Six tubes meet a rotary valve in this part. Datum is its seat on a 40 mm ring with a 21 mm bore; plus is outward.

Each tube uses a 10-32 coned port: thread 4.83 x 0.794, 5 mm deep in full, then a 40° cone and a 1.65 mm pilot. The ways end at -3.5 mm on the flat land, 7.2 mm across and 0.3 mm high, of a 20 mm PEEK holder, as 0.45 mm holes at radius 2.5 mm, every 60° from 0°. Keep each way from pilot to holder under 1.5 µL.

Three 2.5 mm dowels stand 4.3 mm beyond this land at radius 7 mm, at 30°, 150° and 250°. Two more stand 3 mm out of the ring at radius 15.25 mm, at 90° and 210°. Three M4 x 35 cap screws, heads 7 mm, pass at that radius at 30°, 150° and 270°, into threads that start at -21.5 mm. The holder pushes outward with 2,800 N. Liquid: 400 bar, pH 2 to 9, solvents. 1,000 a year.

The ways end only 2.5 mm apart, and the threads are 4.83 mm wide, so the ports must spread. Each is tilted 30° to the axis. Neighbouring threads then keep about 3.1 mm of steel between them, even at their inner ends. The outer face is a cone square to the ports.

From the pilot, 4.3 mm of slanted hole meets 3.5 mm of straight hole in the nose: 7.8 x 0.159 = 1.24 µL. Short holes also suit a 0.45 mm drill.

The nose is 20 mm across and enters the ring's bore. The flange is 7 mm thick, so the 35 mm screws engage 35 - 7 - 21.5 = 6.5 mm. They sit between the ports, and the boss is scalloped for their heads.

316 resists the liquids. The part is turned, its ports are cut on five axes in one holding, and the nose is lapped to seal.

CAD program (build123d, mm):

```python
"""Stator."""

from math import cos, radians, sin, tan
from build123d import *

M4_CLEAR = 4.5
DOWEL_SLIP = 2.55
DOWEL_DEPTH = 4
EDGE = 0.3
BOLT_R = 15.25
BOLTS = (30, 150, 270)
STATOR_PINS = (90, 210)
STATOR_D, FLANGE_L, BOSS_D, BOSS_L, CROWN_D, SCALLOP_D = 39.5, 7, 29, 11, 12.7, 7.6
PORT_TILT, PORT_THREAD, PORT_PITCH, PORT_MOUTH = 30, 4.83, 0.794, 5.5
PORT_THREAD_L, PORT_CORE, PORT_CONE, PILOT_D, PILOT_L = 5, 4.05, 40, 1.65, 2.9  # the cone counts from the full thread's end
PORT_CORE_L = PORT_THREAD_L + 1.5 * PORT_PITCH  # room for the tap's lead
PORT_R, PASSAGE, NOSE_L = 2.5, 0.45, 3.5  # each passage holds 1.24 microlitres from pilot to holder
PORT = {n: (n - 5) % 6 * 60 for n in range(1, 7)}  # 2 pump, 3 column, 1 and 4 loop, 5 and 6 vents
STATOR_L = BOSS_L + (BOSS_D - CROWN_D) / 2 * tan(radians(PORT_TILT))
PORT_L = (BOSS_D / 2 - PORT_R) * sin(radians(PORT_TILT)) + BOSS_L * cos(radians(PORT_TILT))
CONE_END = PORT_THREAD_L + (PORT_CORE - PILOT_D) / 2 / tan(radians(PORT_CONE / 2))
CONE_MOUTH = PILOT_D + 2 * (CONE_END - PORT_CORE_L) * tan(radians(PORT_CONE / 2))
HOLDER_D = 20
HOLDER_PIN_R = 7
HOLDER_PINS = (30, 150, 250)
HOLDER_PIN_DEPTH = 4.5


def polar(r, angle):
    return r * cos(radians(angle)), r * sin(radians(angle))


def circle_of(r, angles, z=0):
    return [Pos(*polar(r, a), z) for a in angles]


def port(angle, depth=0):
    """A place on a port's axis, below its mouth; z points out of the port."""
    return Rot(Z=angle) * Pos(PORT_R, 0) * Rot(Y=PORT_TILT) * Pos(Z=PORT_L - depth)


def make_port():
    """The room of one port, with its mouth at the origin."""
    lead_in = (PORT_MOUTH - PORT_THREAD) / 2
    with BuildPart() as room:
        with BuildSketch(Plane.XZ):
            Polygon((0, 1), (PORT_MOUTH / 2 + 1, 1), (PORT_THREAD / 2, -lead_in), (PORT_THREAD / 2, -PORT_THREAD_L),
                    (PORT_CORE / 2, -PORT_THREAD_L), (PORT_CORE / 2, -PORT_CORE_L), (CONE_MOUTH / 2, -PORT_CORE_L),
                    (PILOT_D / 2, -CONE_END), (PILOT_D / 2, -CONE_END - PILOT_L), (PASSAGE / 2, -CONE_END - PILOT_L),
                    (PASSAGE / 2, -PORT_L), (0, -PORT_L), align=None)
        revolve(axis=Axis.Z)
    return room.part


with BuildPart() as stator:
    with BuildSketch(Plane.XZ) as section:
        Polygon((0, -NOSE_L), (HOLDER_D / 2, -NOSE_L), (HOLDER_D / 2, 0), (STATOR_D / 2, 0), (STATOR_D / 2, FLANGE_L),
                (BOSS_D / 2, FLANGE_L), (BOSS_D / 2, BOSS_L), (CROWN_D / 2, STATOR_L), (0, STATOR_L), align=None)
        chamfer(section.vertices().group_by(Axis.X)[-1], EDGE)
    revolve(axis=Axis.Z)
    with Locations(*circle_of(BOLT_R, BOLTS, FLANGE_L)):
        CounterBoreHole(M4_CLEAR / 2, SCALLOP_D / 2, 0)
    with Locations(*circle_of(BOLT_R, STATOR_PINS)):
        Hole(DOWEL_SLIP / 2, DOWEL_DEPTH)
    with Locations(*circle_of(HOLDER_PIN_R, HOLDER_PINS, -NOSE_L)):
        Hole(DOWEL_SLIP / 2, HOLDER_PIN_DEPTH)
    with Locations(*circle_of(PORT_R, PORT.values(), -NOSE_L)):
        Hole(PASSAGE / 2, NOSE_L + PASSAGE / 2)
    with Locations(*[port(a) for a in PORT.values()]):
        add(make_port(), mode=Mode.SUBTRACT)

result = stator.part
```
